This is a lower rail in the guard panels of a walkway 5 m above the floor; it stops a person from slipping through beneath the handrail. The panel's end posts are round, 34 mm in diameter, with axes 3,700 mm apart. Four more posts of the same diameter stand between them at 740 mm pitch, and they may be drilled for the rail. Someone may lean or step on it with 300 N halfway between two posts. Each panel has two such rails, at 370 and 720 mm height, which makes 96 a year.

A rail cut into five short pieces would need ten fitted ends. A single tube threaded through the four middle posts needs only two, and the posts keep it in line.

The tube must be thin enough to leave metal in a 34 mm post. At 21.3 mm, in a hole of 21.5 mm, about 6 mm of the post's width stays on each side. With a 2 mm wall the rail's section modulus is 0.54 cm³. A load of 300 N in the middle of 740 mm gives at most 56 N m, or about 104 MPa, which S355 carries easily.

Both ends are sawn 14 mm from the end posts' axes and notched to a 34 mm round, so that they sit on the posts for welding. The finished tube is 3,672 mm long. It is painted with the panel.

CAD program (build123d, mm):

```python
"""Ledge knee rail."""

from functools import cache
from build123d import *

BAY = 7800
POST_D = 34
KNEE_RAIL_D = 21.3
KNEE_RAIL_WALL = 2
RAIL_COPE = 14
PANEL_GAP = 100
LEDGE_HOOP_W = BAY / 2 - 2 * PANEL_GAP
CUT = Mode.SUBTRACT


def holes(d, points, plane=Plane.XY, depth=None, point=False):
    """Through holes, or holes to a depth under the plane, with a flat floor or the drill's point."""
    with Locations(plane), Locations(*points):
        if depth is None:
            Hole(d / 2)
        else:
            Cylinder(d / 2, depth, align=(Align.CENTER, Align.CENTER, Align.MAX), mode=CUT)
        if point:
            with Locations((0, 0, -depth)):
                Cone(0, d / 2, 0.3 * d, align=(Align.CENTER, Align.CENTER, Align.MAX), mode=CUT)


def pipe(d, wall, start, end):
    with BuildSketch(Plane.YZ.offset(start)) as section:
        Circle(d / 2)
        Circle(d / 2 - wall, mode=CUT)
    extrude(section.sketch, end - start)


def knee_rail(width):
    """A thin rail, notched at both ends to sit on the posts."""
    pipe(KNEE_RAIL_D, KNEE_RAIL_WALL, RAIL_COPE, width - RAIL_COPE)
    holes(POST_D, [(0, 0), (width, 0)])


@cache
def make_ledge_knee_rail():
    """Lower rail of a runway panel."""
    with BuildPart() as piece:
        knee_rail(LEDGE_HOOP_W)
    return piece.part


result = make_ledge_knee_rail()
```
